- Seals the lid of a robot's camera housing against rain and dust, to IP54.
- Datum: the centre of the housing's top rim.
- Rim: 118 x 196 mm outside, corner radius 8. The mouth is 107.2 x 189.2 mm, its corners cut off by 12 mm.
- The lid stands 2 mm above the rim on four metal pads. Each is 7 mm wide, centred on a screw at (±51, ±90) and running 4 mm inwards in x and y.
- The pads join a lip under the lid. It passes through the seal and reaches 2 mm into the mouth, with 0.1 mm of play all round.
- The pads must meet the rim directly, with nothing trapped between.
- The lid comes off for service, and the seal is then used again.
- 100 pieces a year.

The pads fix the gap, so the foam only has to fill it. A soft closed-cell sheet 3 mm thick, squeezed to 2, does so with little force on the lid.

The outline follows the rim, and the inside follows the mouth. This leaves 5.4 mm of foam along the sides and 3.4 mm at the ends. At each corner the pad needs its own clearance, cut 0.2 mm larger all round and open towards the inside. Because the screw lies at the centre of the 8 mm corner radius, an even 4.3 mm band still passes outside the pad. The seal line is therefore unbroken. The four screws lie inside it, though, and rain can creep past their heads and on between pad and rim. The foam can't stop that, so each screw gets a thin ring of non-setting sealant under its head, fresh whenever the lid is fitted. The ring sits at the top of the screw's hole, well above the rim, so none of it is trapped between rim and pad, and the lid still comes off for service.

Laser cutting makes the whole frame in one piece, with no joints at the corners and no cutting die to pay for.

The model, in FreeCAD:

```python
"""Head gasket."""

import math
import FreeCAD as App
import Part
from FreeCAD import Vector

FOAM_T = 3
HEAD, HEAD_R = (118, 196), 8
SIDE_WALL = 6
END_WALL = 4
GUSSET = 12
GUSSET_R = 4
REGISTER = 0.6
CAP_PAD = 7
HEAD_SCREWS = [(x * (HEAD[0] / 2 - HEAD_R), y * (HEAD[1] / 2 - HEAD_R)) for x in (-1, 1) for y in (-1, 1)]


def upright_edges(shape):
    return [e for e in shape.Edges if e.BoundBox.ZLength > 0.9 * shape.BoundBox.ZLength]


def slab(w, h, r, depth):
    """A rounded rectangle, extruded along z."""
    box = Part.makeBox(w, h, depth, Vector(-w / 2, -h / 2, 0))
    return box.makeFillet(r, upright_edges(box))


def head_room(depth, play=0):
    """The inside of the housing, with a gusset for the screws in each corner."""
    x = HEAD[0] / 2 - (SIDE_WALL + play)
    y = HEAD[1] / 2 - (END_WALL + play)
    outline = Part.makePolygon([
        Vector(x, -y + GUSSET, 0),
        Vector(x, y - GUSSET, 0),
        Vector(x - GUSSET, y, 0),
        Vector(-x + GUSSET, y, 0),
        Vector(-x, y - GUSSET, 0),
        Vector(-x, -y + GUSSET, 0),
        Vector(-x + GUSSET, -y, 0),
        Vector(x - GUSSET, -y, 0),
        Vector(x, -y + GUSSET, 0),
    ])
    room = Part.Face(outline).extrude(Vector(0, 0, depth))
    return room.makeFillet(GUSSET_R, upright_edges(room))


def cap_pads(depth, play=0):
    """Round the screws, and joined to the lip."""
    r = CAP_PAD / 2 + play
    pads = []
    for x, y in HEAD_SCREWS:
        screw = Vector(x, y, 0)
        inner = Vector(x - math.copysign(4, x), y - math.copysign(4, y), 0)
        along = (screw - inner).normalize() * r
        side = Vector(-along.y, along.x, 0)
        outline = Part.Wire([
            Part.LineSegment(inner - side, screw - side).toShape(),
            Part.Arc(screw - side, screw + along, screw + side).toShape(),
            Part.LineSegment(screw + side, inner + side).toShape(),
            Part.Arc(inner + side, inner - along, inner - side).toShape(),
        ])
        pads.append(Part.Face(outline).extrude(Vector(0, 0, depth)))
    return pads


def make_head_gasket():
    """Soft foam; it passes outside the cap's pads, whose screws get sealant under their heads."""
    gasket = slab(*HEAD, HEAD_R, FOAM_T)
    gasket = gasket.cut(head_room(FOAM_T, -REGISTER))
    for pad in cap_pads(FOAM_T, 0.2):
        gasket = gasket.cut(pad)
    return gasket.removeSplitter()


result = make_head_gasket()
Part.show(result)
```
